Sixty trays a year, each for one 15 kg battery low in a boat's hull. The battery is 172 mm wide, 330 long and 215 high, and is held by 3 mm foam pads at its sides, squeezed to 2. Datum: the battery's centre, at the tray's underside. The tray bridges two timber floors, each 18 mm thick, centred 195 mm ahead of and behind the datum, with level top edges. A clamp over the battery is pulled down by two upright M6 rods on the tray's centreline, 178 mm ahead and behind; their lower nuts hang under the tray. On each rod a timber chock, 166 mm wide, 22 long and 18 high, is clamped to the tray by a thin nut and holds the battery's end, with the same foam between. The next tray's centre is 320 mm to the side. Slamming reaches about 5 g, and the boat can roll upside down with the battery in place. The bay is damp with salt now and then.

At 5 g the battery weighs 736 N. Spread over its own 330 mm in the middle of a 390 mm span, this gives 41 N m. A flat 2 mm sheet, 180 mm wide, would see about 345 MPa and bend. With both long edges turned up to 30 mm the section modulus rises to about 1,050 mm³, and the stress falls to 39 MPa. So the tray is a channel, cut by laser from 2 mm 5052-H32, which folds without cracking and resists salt.

The upturned edges also hold the battery sideways. They stand 176 mm apart inside, which leaves the 2 mm on each side for the squeezed pads.

The tray is 412 mm long and covers both floors. Four 4.5 mm holes, 120 x 390 mm apart, lie over the middle of the floors for wood screws, which hold the load when the boat is inverted. Two 6.6 mm holes, 356 mm apart, take the clamp's rods. Their nuts just clear the floors.

The part in CadQuery (millimetres):

```python
"""Battery tray."""

import cadquery as cq

FLOOR_YS = (1425, 1815)
BATTERY = (172, 330, 215)
TRAY_T, TRAY_L, TRAY_H, TRAY_HOLES, TRAY_PLAY, CHOCK = 2, 412, 30, 120, 4, (166, 22)
STUD_PITCH = BATTERY[1] + CHOCK[1] + TRAY_PLAY
CLEAR = {3: 3.4, 4: 4.5, 5: 5.5, 6: 6.6, 8: 9, 10: 11, 12: 13}


def grid(size, x=0, y=0):
    """The corners of a rectangle about x, y."""
    return [(x + i * size[0] / 2, y + j * size[1] / 2) for i, j in ((-1, -1), (1, -1), (1, 1), (-1, 1))]


STUDS = [(0, s * STUD_PITCH / 2) for s in (1, -1)]
TRAY_W = BATTERY[0] + TRAY_PLAY + 2 * TRAY_T
TRAY_SCREWS = grid((TRAY_HOLES, FLOOR_YS[1] - FLOOR_YS[0]))
TRAY_HOLE_LIST = [(CLEAR[6], STUDS), (CLEAR[4], TRAY_SCREWS)]
width = TRAY_W
height = TRAY_H
length = TRAY_L
holes = TRAY_HOLE_LIST

inside = (
    cq.Workplane("XY", origin=(0, 0, TRAY_T))
    .box(width - 2 * TRAY_T, length, height, centered=(True, True, False))
    .edges("|Y and <Z")
    .fillet(TRAY_T)
)
part = (
    cq.Workplane("XY")
    .box(width, length, height, centered=(True, True, False))
    .edges("|Y and <Z")
    .fillet(2 * TRAY_T)
    .cut(inside)
)
for d, places in holes:
    part = part.cut(cq.Workplane("XY").pushPoints(places).circle(d / 2).extrude(height))

result = part
```
